- The player turns this with finger and thumb to set a capo's clamping force.
- Datum: its lower face, which rests on a screw's 5 mm hexagon head at the weakest setting.
- Screw: M4 x 0.7, threaded from 0.7 to 10.5 mm above the head, with a plain 3.5 mm neck below.
- On top, at 8.8 mm: a plastic collar, 11.5 mm across, that carries a spring of 9 mm mean diameter. The collar doesn't turn.
- A fixed steel ring, 3.1 mm inside and 4.7 outside, stops the nut's upper face after 3 mm of travel.
- Loads: 151 N from the spring while adjusting, 185 N at most; 500 N against the ring when forced.
- The capo's spine comes within 7 mm of the axis.
- Light, resistant to sweat, 150,000 a year.

Turning the nut against 151 N takes about 0.42 × 151 = 63 N mm in the thread, at a friction of 0.15, and 0.2 × 151 × 4.5 = 136 N mm under the collar, which stands still and presses at the spring's mean radius. That makes about 200 N mm, so the rim should be as large as the room allows. At 12.7 mm across it needs about 31 N at the rim and still clears the spine. A diamond knurl 0.3 mm deep gives grip.

Aluminium 6061-T6 is light and is turned, knurled, drilled and tapped in one set-up from bar; anodising protects it from sweat. The ring bears on the face outside the thread, between 4 and 4.7 mm, at 500 / 4.8 = 105 MPa, well below the alloy's yield of about 275.

The upper face is flat out to 9.5 mm, so it supports the collar under the middle of the spring's wire. Beyond that, and on the lower face, it is slightly coned to a chamfered rim. A 4.7 mm countersink below clears the end of the screw's thread. With the nut right up, about 6.9 mm of thread is still engaged.

The model, in build123d:

```python
"""Adjusting nut."""

from math import pi, radians, tan
from build123d import *

SCREW_D = 4
NUT_D, NUT_H, NUT_FACE_D, NUT_CONE, NUT_CHAMFER = 12.7, 8.8, 6.5, 0.5, 0.6
NUT_SEAT_D = 9.5  # the upper face carries the lower collar under the spring's end coil
NUT_MOUTH, MOUTH_ANGLE = 4.7, 60  # countersink that clears the end of the screw's thread
KNURL_TEETH, KNURL_HELIX, KNURL_DEPTH = 32, 30, 0.3


def nut_profile():
    """Radius and height round the nut's rim, from its lower face to its upper."""
    rim = [(NUT_D / 2 - NUT_CHAMFER, NUT_CONE), (NUT_D / 2, NUT_CONE + NUT_CHAMFER)]
    return [(NUT_FACE_D / 2, 0), *rim, *[(r, NUT_H - z) for r, z in reversed(rim)], (NUT_SEAT_D / 2, NUT_H)]


root, flank = NUT_D / 2 - KNURL_DEPTH, 2 * KNURL_DEPTH
twist = 360 * NUT_H * tan(radians(KNURL_HELIX)) / (pi * NUT_D)
with BuildSketch() as notch:
    Polygon((root, 0), (root + flank, -flank), (root + flank, flank), align=None)
with BuildPart() as nut:
    with BuildSketch(Plane.XZ):
        Polygon((0, 0), *nut_profile(), (0, NUT_H), align=None)
    revolve()
    with Locations(-Plane.XY):
        CounterSinkHole(SCREW_D / 2, NUT_MOUTH / 2, counter_sink_angle=MOUTH_ANGLE)  # thread M4 6H
    for hand in (1, -1):  # diamond knurl
        groove = Solid.extrude_linear_with_rotation(notch.face(), (0, 0, 0), (0, 0, NUT_H), hand * twist)
        with PolarLocations(0, KNURL_TEETH):
            add(groove, mode=Mode.SUBTRACT)

result = nut.part
```
